Design the lifting eye that joins a gripper's beam to the hoist's ring. The beam is 35 mm wide and 25 mm high; an air cylinder up to 29 mm across runs along above it, with its axis 107 mm over the beam's underside, and must slide lengthwise through the eye and sink by 14 mm. The cylinder carries a flow control that rises to 150.5 mm over the beam's underside; with the gripper closed it stands 14 mm along the beam from the middle of the eye, and opening takes it further away. A ring of 9 mm bar, 42 mm wide inside, hooks in at the top and must be able to lie slack without touching the cylinder. The eye carries 480 N in service and 1 kN in a proof test, and 40 are needed a year.

The eye has to straddle both beam and cylinder, and a single rod bent to a U does that without a joint at the top. I use 10 mm rod in S355.

The legs lie flat on the beam's sides, 35 mm apart, which leaves 3 mm on each side of the cylinder. They run down to the beam's underside, so the full 25 mm of its height is there for fillet welds.

The U is 205.5 mm tall. Its inside top stands 74 mm above the cylinder. The slack ring hangs 42 + 9 = 51 mm below the top of the U, so it drops to 154.5 mm over the beam's underside. That is 33 mm clear of the cylinder's body and 4 mm above the top of the flow control. A U of 180.5 mm would still clear the body by 8 mm, but its ring would drop 21 mm below the top of the flow control and strike it when the gripper is closed. The extra 25 mm is taken from the hoist's lifting height. Taken as a straight bar across the legs, the crown bends by 480 × 45 / 4 = 5,400 N mm, or 55 MPa, and 115 MPa in the proof test. The ends have 1 mm chamfers.

The part in CadQuery (millimetres):

```python
"""Hanger."""

import cadquery as cq

HANGER_EDGE = 1
BEAM_W = 35
HANGER_D, HANGER_H = 10, 205.5  # the slack ring hangs 4 above the cylinder's flow control
HANGER_R = (BEAM_W + HANGER_D) / 2  # a U whose legs lie on both faces of the beam

HANGER_LEG = HANGER_H - HANGER_R - HANGER_D / 2

path = (
    cq.Workplane("YZ")
    .moveTo(-HANGER_R, 0)
    .lineTo(-HANGER_R, HANGER_LEG)
    .threePointArc((0, HANGER_LEG + HANGER_R), (HANGER_R, HANGER_LEG))
    .lineTo(HANGER_R, 0)
)

hanger = (
    cq.Workplane("XY", origin=(0, -HANGER_R, 0))
    .circle(HANGER_D / 2)
    .sweep(path)
    .faces("<Z")
    .edges()
    .chamfer(HANGER_EDGE)
)

result = hanger
```
